The wheelchair's battery hangs low between its two tracks and must come out downward for service. This part carries it, and protects its underside if a stair edge strikes there.

Datum: the centre of the battery's underside, x across the chair, y to the rear.

- **Battery:** 120 mm in x, 186 mm in y, 196 mm high, 6.2 kg. Its lower edges are chamfered 2 mm. Two M6 threads in its underside at x = 0, y = ±60.
- **Chassis:** two cross bars, whose undersides are level with the battery's underside. Their near faces lie at y = −98 and +99. M5 threads face down at x = ±36, y = −118 and +119.
- **Below:** stair edges pass 18 mm under the bars.

Allow for a 3 g jolt, which is about 180 N. It gets wet and scraped. 600 a year.

Only 18 mm separates the bars from the stair edges, so the carrier has to be thin and smooth underneath. One 3 mm steel sheet does it, laser cut and folded without any press tool. With it in place, 15 mm of clearance remains under the sheet. Only the six button heads stand out below it, the M6 ones by 3.3 mm, which leaves 11.7 mm there.

The sheet runs 263 mm from front to rear, so it laps under both bars and is screwed up into them. Two side flanges, 22 mm high, stand 122 mm apart inside and locate the 120 mm battery sideways. They also stiffen the span. The sheet hangs from screws 237 mm apart. Even without the flanges, a 180 N jolt spread over the battery's 186 mm gives 6.5 N m, or 37 MPa in the flat sheet.

Beyond the flanges the sheet narrows to 100 mm, which frees the ends of the folds. All six holes are 6.6 mm. On the M5 screws that leaves play for the welded bars. Powder coating protects it until a stair scrapes it, and mild steel is cheap to replace.

The model, in FreeCAD:

```python
"""Battery tray. z = 0 is the sheet's underside, 3 mm below the battery's."""

import math
import FreeCAD as App
import Part
from FreeCAD import Vector

SIDES = (1, -1)
BEND_R = 3
M6_CLEAR = 6.6
MID_BAR = (-125, 33)
REAR_BAR = (112, 33)
BATTERY = (120, 186, 196)
BATTERY_Y = -7
TRAY_T = 3
TRAY_SCREW_X = 36
BATTERY_SCREW_Y = 60


def mirrored(half):
    """A whole outline from the half at +x."""
    return [*half, *[(-p[0], *p[1:]) for p in half[::-1] if p[0]]]


def flange(start, end, reach, t, radius, z, way):
    """A right-angle flange on the edge start to end of a sheet that lies left of it from z to z + t; way: 1 up, -1 down."""
    a, b = Vector(*start, z + t * (way < 0)), Vector(*end, z + t * (way < 0))
    along = (b - a).normalize()
    out = Vector(along.y, -along.x, 0)

    def at(u, v):
        return a + out * u + Vector(0, 0, way * v)

    outer = radius + t
    s = math.sin(math.radians(45))
    profile = Part.Wire([
        Part.Arc(at(0, 0), at(outer * s, outer - outer * s), at(outer, outer)).toShape(),
        Part.LineSegment(at(outer, outer), at(outer, reach)).toShape(),
        Part.LineSegment(at(outer, reach), at(radius, reach)).toShape(),
        Part.LineSegment(at(radius, reach), at(radius, outer)).toShape(),
        Part.Arc(at(radius, outer), at(radius * s, outer - radius * s), at(0, t)).toShape(),
        Part.LineSegment(at(0, t), at(0, 0)).toShape(),
    ])
    return Part.Face(profile).extrude(b - a)


TRAY_SCREWS = [(i * TRAY_SCREW_X, bar[0] - BATTERY_Y) for bar in (MID_BAR, REAR_BAR) for i in SIDES]
BATTERY_SCREWS = [(0, j * BATTERY_SCREW_Y) for j in SIDES]

flat, long = BATTERY[0] / 2 - 2, BATTERY[1] / 2
outline = mirrored([(flat - 8, TRAY_SCREWS[0][1] - 13), (flat - 8, -long), (flat, -long), (flat, long), (flat - 8, long), (flat - 8, TRAY_SCREWS[-1][1] + 13)])
points = [Vector(x, y, 0) for x, y in outline]
tray = Part.Face(Part.makePolygon(points + points[:1])).extrude(Vector(0, 0, TRAY_T))

# round the upright edges at the outer corners of both tongues
corners = [e for e in tray.Edges if e.BoundBox.ZLength > TRAY_T / 2 and abs(e.CenterOfMass.y) > long + 1]
tray = tray.makeFillet(5, corners)

holes = [Part.makeCylinder(M6_CLEAR / 2, TRAY_T + 2, Vector(x, y, -1)) for x, y in TRAY_SCREWS + BATTERY_SCREWS]
tray = tray.cut(Part.makeCompound(holes))

flanges = [flange((i * flat, -i * long), (i * flat, i * long), 22, TRAY_T, BEND_R, 0, 1) for i in SIDES]
result = tray.multiFuse(flanges).removeSplitter()
Part.show(result)
```
